This is the lower of two body plates of a folding quadcopter, 25 mm apart. Origin at the body's centre, x right, y to the tail; everything is mirrored in x. We need 4,000 a year.

- Arm pivots at (48.3, −98.7) and (43.3, 65.8). A 3.96 mm journal enters 1.0 mm from above, its last 0.2 mm chamfered, turns by hand and pushes sideways with 120 N.
- Four spacer blocks, each with an M2.5 screw from below, at (85.1, −120.2), (82.1, 83.6), (83.8, 63.1) and (28.5, 133.8). Two 2 mm pegs, 1.1 mm long, stand 4.2 mm either side of each screw, along 80°, 135°, −17.5° and 0° from x.
- Rail hangers below: M2.5 screws at x = 29 and 38, y = −51.5 and 107.5. Landing puts 65 N through them.
- Boards on M3 squares of 45 and 30.5 mm, battery leads from below, and straps.
- Light; used in wet grass.

The pivots load the plate in its own plane, so thin, strong sheet suits it: 1.2 mm 7075-T6, black anodised. That thickness takes the whole journal and the 1.1 mm pegs. Bearing stress is 120 / (3.96 × 0.8) = 38 MPa.

Routing needs no die at 4,000 a year and allows many openings. The pivot holes are reamed to 4 mm, which leaves 0.04 mm for the journals. Peg holes are 2.1 mm and the M2.5 holes 2.8 mm.

The outline is an hourglass about 272 mm long, 98 mm wide at the waist and 221 mm over the rear wings, so metal reaches out only to the blocks. Four quadrants cut from the centre leave a cross with 10 mm bars. The 30.5 mm square is turned by 45° so that its holes land on those bars; the 45 mm square lies just outside the cut-outs. Two sloping windows pass the battery leads, and 2.8 mm slits take straps. Most inside corners are rounded to 1.2 mm or more, to suit a small cutter.

The model, in CadQuery:

```python
"""Lower plate. Locates the spacer blocks, called catches below, by their pegs. The small board pattern is turned by 45 degrees, onto the cross."""

import math
import cadquery as cq

CLEAR_M25 = 2.8
CLEAR_M3 = 3.2
PLATE_T = 1.2
NOSE = [(0, -119.5), (18, -117)]
SHOULDER = [(88.5, -127.5), (94.7, -91.5)]
WAIST = [(54.5, -68), (49, -30), (55.5, 10.5)]
WING = [(72, 59.5), (107.5, 49.5), (110.5, 58.5), (63.5, 109.5)]
TAIL_HALF, TAIL_START, TAIL_END, TAIL_NOTCH_R = 44.5, 112.5, 144.5, 7
ROUTER_R = 1.2  # inside corners of routed plates
CROSS_R, CROSS_BAR = 28.5, 10
PORT_Y, PORT_D = -56.5, 29.5
WINDOW_Y, WINDOW_W, WINDOW_H, WINDOW_R, WINDOW_BRIDGE = -90, 47, 18, 3, 13
SLIT_X, SLIT_W, SLIT_L, SLIT_YS = 27.5, 2.8, 29, (-70, 44)  # for straps
SLOT_W, SLOT_PITCH, SLOT_END, SLOT_LONG, SLOT_SHORT = 9.2, 17.5, 124, 78, 49
STACK_LARGE, STACK_SMALL = 45, 30.5  # lower plate: the standard M3 squares of flight controllers and power boards
BOARD_WIDE = (40.5, 72)
LEAD_WINDOW, LEAD_WINDOW_R = [(33, 4), (45, 4), (61, 52), (33, 52)], 3  # lower plate, for the battery's leads
SPARE_HOLES = [(0, 0), (0, -77), (0, -104), (11.5, 69.5)]
KEY_HOLE, LOCK_KEY_HOLE = 5.5, 6.4
FRONT_ARM = (48.3, -98.7, -10, 82.5, 165)
REAR_ARM = (43.3, 65.8, 45, 45, 68)
SLEEVE_D = 4
ROOT_SCREWS = [(x, y) for x in (6.5, 25) for y in (-15, 15)]
FOOT_SCREW = -14.8
PEG_D = 2
PEG_PLAY = 0.1
PEG_SPAN = 8.4
FOOT_PEGS = [FOOT_SCREW - PEG_SPAN / 2, FOOT_SCREW + PEG_SPAN / 2]
FLIGHT_R = 40  # pivot to flight catch
LOCK_X = 9.6
LOCK_LEAN = 0.8
GEAR_Y = 28  # middle of the landing gear
RAIL_X = 33.5
HANGER_SPAN, HANGER_SCREW_PITCH = 159, 9
SIDES = (1, -1)


def place(x, y=0, angle=0):
    return cq.Location((x, y, 0), (0, 0, 1), angle)


def arm_places():
    """Front right, front left, rear right, rear left: the open arm, its flight catch and its stow catch."""
    places = []
    for x, y, angle, fold, stow_r in (FRONT_ARM, REAR_ARM):
        for side in SIDES:
            arm = place(side * x, y, angle if side > 0 else 180 - angle)
            flight = arm * place(FLIGHT_R, 0, side * 90)
            stow = arm * place(0, 0, side * fold) * place(stow_r, 0, -side * 90)
            places.append((arm, flight, stow))
    return zip(*places)


ARMS, FLIGHTS, STOWS = arm_places()
FOOT_SCREWS = [c * place(FOOT_SCREW) for c in FLIGHTS + STOWS]
LOCKS = [c * place(LOCK_X) for c in FLIGHTS]
HANGERS = [(side * RAIL_X, GEAR_Y + end * HANGER_SPAN / 2) for end in (-1, 1) for side in SIDES]
HANGER_SCREWS = [(x + side * HANGER_SCREW_PITCH / 2, y) for x, y in HANGERS for side in SIDES]


def plan(places):
    return [p.toTuple()[0][:2] for p in places]


def mirrored(points):
    return [(side * x, y) for x, y in points for side in SIDES]


def flipped(points):
    """The points on the left side, in reverse order, to lead an outline back."""
    return [(-x, y) for x, y in reversed(points)]


def corners(points):
    """Filter for the edges that stand on these points, on both sides."""
    spots = mirrored(points)
    return lambda edge: any(math.dist(edge.Center().toTuple()[:2], p) < 0.01 for p in spots)


def rounded_blocks(points, width, height, radius):
    return cq.Workplane("XY").pushPoints(points).rect(width, height).extrude(PLATE_T).edges("|Z").fillet(radius)


def body_blank():
    """The outline, windows and holes that top and lower plate share."""
    tail = [(TAIL_HALF, TAIL_START), (TAIL_HALF, TAIL_END)]
    rear = [*WING, *tail]
    left_waist = flipped(WAIST)
    plate = (
        cq.Workplane("XY")
        .moveTo(-NOSE[1][0], NOSE[1][1])
        .threePointArc(*NOSE)
        .polyline([*SHOULDER, WAIST[0]], includeCurrent=True)
        .threePointArc(*WAIST[1:])
        .polyline([*rear, *flipped(rear), left_waist[0]], includeCurrent=True)
        .threePointArc(*left_waist[1:])
        .polyline(flipped(SHOULDER), includeCurrent=True)
        .close()
        .extrude(PLATE_T)
    )
    plate = plate.edges("|Z").filter(corners([*SHOULDER, WAIST[0], *WING[:3], *tail])).fillet(ROUTER_R)
    plate = plate.edges("|Z").filter(corners([NOSE[1], WING[3]])).fillet(6)
    plate = plate.pushPoints([(0, TAIL_END)]).circle(TAIL_NOTCH_R).cutBlind(PLATE_T)

    cross = (
        cq.Workplane("XY")
        .circle(CROSS_R)
        .extrude(PLATE_T)
        .cut(cq.Workplane("XY").box(3 * CROSS_R, CROSS_BAR, 3 * PLATE_T))
        .cut(cq.Workplane("XY").box(CROSS_BAR, 3 * CROSS_R, 3 * PLATE_T))
        .edges("|Z")
        .fillet(ROUTER_R)
    )
    plate = plate.cut(cross)

    # camera lead window and cable port
    bridge = cq.Workplane("XY").center(0, PORT_Y).circle(PORT_D / 2 + WINDOW_BRIDGE).extrude(PLATE_T)
    window = rounded_blocks([(0, WINDOW_Y)], WINDOW_W, WINDOW_H, WINDOW_R).cut(bridge)
    plate = plate.cut(window).pushPoints([(0, PORT_Y)]).circle(PORT_D / 2).cutBlind(PLATE_T)

    # strap slits and tail slots
    plate = (
        plate
        .cut(rounded_blocks(mirrored([(SLIT_X, y) for y in SLIT_YS]), SLIT_W, SLIT_L, ROUTER_R))
        .cut(rounded_blocks([(0, SLOT_END - SLOT_LONG / 2)], SLOT_W, SLOT_LONG, ROUTER_R))
        .cut(rounded_blocks(mirrored([(SLOT_PITCH, SLOT_END - SLOT_SHORT / 2)]), SLOT_W, SLOT_SHORT, ROUTER_R))
    )

    return (
        plate
        .rarray(*BOARD_WIDE, 2, 2).circle(CLEAR_M3 / 2).cutBlind(PLATE_T)
        .pushPoints(SPARE_HOLES).circle(CLEAR_M3 / 2).cutBlind(PLATE_T)
        .pushPoints(plan(ARMS)).circle(SLEEVE_D / 2).cutBlind(PLATE_T)
        .pushPoints(HANGER_SCREWS).circle(CLEAR_M25 / 2).cutBlind(PLATE_T)
        # in the top plate, a driver reaches the arms' clamp screws through these
        .pushPoints(plan(arm * place(*at) for arm in ARMS for at in ROOT_SCREWS)).circle(KEY_HOLE / 2).cutBlind(PLATE_T)
        .pushPoints(plan(lock * place(LOCK_LEAN / 2) for lock in LOCKS)).circle(LOCK_KEY_HOLE / 2).cutBlind(PLATE_T)
    )


lead_window = cq.Workplane("XY").polyline(LEAD_WINDOW).close().extrude(PLATE_T).edges("|Z").fillet(LEAD_WINDOW_R)

result = (
    body_blank()
    .cut(lead_window)
    .cut(lead_window.mirror("YZ"))
    .rarray(STACK_LARGE, STACK_LARGE, 2, 2).circle(CLEAR_M3 / 2).cutBlind(PLATE_T)
    .polarArray(STACK_SMALL / math.sqrt(2), 0, 360, 4).circle(CLEAR_M3 / 2).cutBlind(PLATE_T)
    .pushPoints(plan(FOOT_SCREWS)).circle(CLEAR_M25 / 2).cutBlind(PLATE_T)
    .pushPoints(plan(catch * place(x) for catch in FLIGHTS + STOWS for x in FOOT_PEGS))
    .circle((PEG_D + PEG_PLAY) / 2).cutBlind(PLATE_T)
)
```
